Design the short beam that carries the pelvis unit of a gait trainer out in front of its lift carriage.

- It joins two upright, parallel steel flanges whose facing sides are 140 mm apart.
- Each flange is 104 mm wide, 120 mm tall and 10 mm thick, with four M8 threads on 84 mm across by 100 mm up, about the beam's axis.
- Each flange has a central opening 50 mm wide and 90 mm tall, which must stay open to the beam's inside.
- Bending: 450 N m at the rear end, from a patient of 100 kg and the legs hanging in front.
- Twist: up to 220 N m when the patient hangs on one hip.
- The load repeats with every step. Indoor use.
- One per machine, 150 a year.

Bending and twist together call for a closed section, and the open flange centres call for a hollow one. A rectangular tube, sawn square at both ends, gives both with no further work.

It stands on edge, 100 mm tall and 60 wide, with a 2.5 mm wall. The section modulus is about 20,600 mm³, so 450 N m gives 22 MPa. The twist adds 220,000 / (2 x 5,600 x 2.5) = 8 MPa of shear.

The height matches the 100 mm screw spacing, so each corner of the tube lies level with an M8 screw and only 12 mm beside it. The force passes from corner to screw with little bending of the flange.

The weld toes at those corners see several times the nominal stress at each step. S355 gives the static margin there; the weld's fatigue life still has to be tested.

CAD program (OpenSCAD, mm):

```openscad
// Boom. Stands on edge, with its corners beside the flanges' screws; x runs forward from the rear flange, y points up.

$fn = 96;

TUBE = 60;
FRAME_Y = 220;  // middle of the mast on which the lift carriage runs; places ending in _Y are in the machine's axes, where forward is -y
BLOCK_H = 28;
PAD_T = 8;
CARRIAGE_T = 12;
PELVIS_Y = -50;
PELVIS_T = 12;
BOOM_H = 100;
BOOM_WALL = 2.5;
BOOM_R = 5;
BOOM_FLANGE_T = 10;
BOOM_SPACER = 20;
MAST_FRONT = FRAME_Y - TUBE / 2;
CARRIAGE_Y = MAST_FRONT - PAD_T - BLOCK_H;
CARRIAGE_FRONT = CARRIAGE_Y - CARRIAGE_T;
BOOM_CUT = CARRIAGE_FRONT - BOOM_SPACER - PELVIS_Y - PELVIS_T - 2 * BOOM_FLANGE_T;

module rounded_rectangle(width, height, radius) {
    offset(r = radius)
        square([width - 2 * radius, height - 2 * radius], center = true);
}

module box_section(width, height, wall, radius) {
    difference() {
        rounded_rectangle(width, height, radius);
        rounded_rectangle(width - 2 * wall, height - 2 * wall, radius - wall);
    }
}

module boom() {
    rotate([90, 0, 90])
        linear_extrude(height = BOOM_CUT)
            box_section(BOOM_H, TUBE, BOOM_WALL, BOOM_R);
}

boom();
```
